This piece joins the side rails near the back of a child's loom and is the stop that a removable warp beam pulls against. Positions are from the rails' front ends (y), undersides (z) and the loom's centre line (x).

- Rails are 19 mm square with R3 edges, centred at x = ±66.5, and must be held at that spacing.
- The beam's flat front face stands at y = 498. Over the rails it can bear only above z = 19.4, where its notches end.
- Yarn wound on the beam stands up to 6 mm proud of that face, between x = −49 and 49, and must not be squeezed.
- The beam presses forward with 60 N.
- The heddle needs the space ahead of y = 440.
- Warp passes overhead, and dips to about z = 35 when the heddle is pressed down.
- Yearly need: 3,000.

The beam needs firm contact at its ends and free space in the middle. A maple board 152 × 50 × 8 mm, grain across the loom, runs from y = 448 to 498. Its rear edge is cut back 7 mm over a 110 mm width, so 6 mm of yarn fits with 1 mm to spare. The inside corners are R7 for the router.

That leaves a 21 mm land at each end. With the beam upright, contact runs from z = 19.4 to about 23.5, where the R1.5 edge begins. The mean pressure is then 60/(2 × 21 × 4) = 0.36 MPa. A beam that tips in its play bears mainly on the top of this strip.

Rebates 2 mm deep under the ends cup the rails, with shoulders 114 mm apart to set the spacing. The plate is glued, and two brads at each end hold it while the glue sets.

The model, in CadQuery:

```python
"""Rear plate. Its origin, midway along the front edge and level with the underside, lies at y = 448, z = 17 on the loom."""

import cadquery as cq

WIDTH = 152
RAIL, RAIL_R = 19, 3
RAIL_X = (WIDTH - RAIL) / 2
PLATE_W, PLATE_T, PLATE_R = 50, 8, 1.5
REBATE = 2  # under each end of a plate; its shoulders cup the rails' edges and set their spacing
RELIEF_W, RELIEF_D, RELIEF_R = 110, 7, 7  # room for ten turns of warp behind the rear plate
BRAD_D = 1.2
BRAD_HEAD = 1.7
REAR_BRADS = (12, 38)
SIDES = (-1, 1)


def cross_plate():
    """The board and its two rebates."""
    board = (
        cq.Workplane("XY")
        .box(WIDTH, PLATE_W, PLATE_T, centered=(True, False, False))
        .edges("|X")
        .fillet(PLATE_R)
    )
    rebates = (
        cq.Workplane("XY")
        .rarray(WIDTH, 1, 2, 1)
        .box(2 * RAIL, PLATE_W, RAIL, centered=(True, False, False))
        .edges("|Y")
        .fillet(RAIL_R)
        .translate((0, 0, REBATE - RAIL))
    )
    return board.cut(rebates)


relief = (
    cq.Workplane("XY")
    .box(RELIEF_W, 2 * (RELIEF_D + RELIEF_R), PLATE_T, centered=(True, True, False))
    .edges("|Z")
    .fillet(RELIEF_R)
    .translate((0, PLATE_W + RELIEF_R, 0))
)

plate = (
    cross_plate()
    .cut(relief)
    .faces(">Z")
    .workplane(origin=(0, 0, PLATE_T))
    .pushPoints([(s * RAIL_X, y) for s in SIDES for y in REAR_BRADS])
    .cskHole(BRAD_D, BRAD_HEAD, 90)
)

result = plate
```
